The turning top of our transfer vehicle needs its load-bearing plate. Loads of 3,000 kg arrive on round carriers 1,530 mm across, and in the worst case bear only along their rim. A loose rubber mat lies between, so the top face must be free of screw heads.

Underneath is a flat steel spacer ring, from 514 to 556 mm radius, on a slewing bearing. The bearing has 36 threads M12 on a 1,070 mm circle, reached through the spacer. Around the bearing lies the vehicle's deck, which does not turn; its top is 5 mm below this plate.

Four stops hold the carrier, on the diagonals. Each has a foot from 785 to 870 mm radius, held down by two M12 at 812 and 842 mm.

A round service hatch of 844 mm lifts out through the middle. The vehicle is 2,000 x 1,600 mm, and while it travels straight this plate must not overhang it.

Everything outside the spacer is a cantilever. With 29.4 kN on the carrier's rim at 765 mm radius, the lever to the spacer's edge is 209 mm. Spread round that edge, it bends a 12 mm plate to about 73 MPa, which S355 carries easily. Reckoned as a strip clamped at the spacer's edge, the plate sags about 0.8 mm under the carrier's rim and 1.5 mm at its own edge, and so stays clear of the deck.

The stops' feet reach 870 mm, so the plate is 1,800 mm across. That is wider than the vehicle, so two sides are cut flat at 1,600 mm; the stops are on the diagonals and lose nothing. The opening is 850 mm, 3 mm clear of the hatch all round.

The outline is laser cut in one piece. Thirty-six countersunk holes take the bearing's M12 screws flush, so the mat lies flat; the countersinks go about 6.7 mm deep and leave over 5 mm of straight hole. The stops' eight M12 holes are tapped in the plate itself, because the deck is close beneath and no nut could be reached.

CAD program (CadQuery, mm):

```python
"""Ring."""

import math
import cadquery as cq

WIDTH = 1600
OUTER_PCD = 1070
RACE_BOLTS = 36
RING_T = 12
RING_D, RING_OPENING = 1800, 850
LOCATOR_SCREW_RS = (812, 842)
CLEAR = {3: 3.4, 4: 4.5, 5: 5.5, 6: 6.6, 8: 9, 10: 11, 12: 13.5, 16: 17.5, 20: 22}  # ISO 273 medium
SUNK_HEAD = 2.24  # ISO 10642, times the thread


def polar(radius, angle):
    return radius * math.cos(math.radians(angle)), radius * math.sin(math.radians(angle))


def ring_outline():
    r, y = RING_D / 2, WIDTH / 2
    x = math.sqrt(r**2 - y**2)
    return (
        cq.Workplane("XY")
        .moveTo(-x, -y)
        .lineTo(x, -y)
        .threePointArc((r, 0), (x, y))
        .lineTo(-x, y)
        .threePointArc((-r, 0), (-x, -y))
        .close()
        .moveTo(0, 0)
        .circle(RING_OPENING / 2)
    )


LOCATOR_ANGLES = (45, 135, 225, 315)
LOCATOR_HOLES = [polar(r, a) for a in LOCATOR_ANGLES for r in LOCATOR_SCREW_RS]

ring = (
    ring_outline()
    .extrude(RING_T)
    .faces(">Z")
    .workplane(origin=(0, 0, RING_T))
    .pushPoints(LOCATOR_HOLES)
    .hole(12)
    .faces(">Z")
    .workplane(origin=(0, 0, RING_T))
    .polarArray(OUTER_PCD / 2, 0, 360, RACE_BOLTS)
    .cskHole(CLEAR[12], SUNK_HEAD * 12, 90)
)

result = ring
```
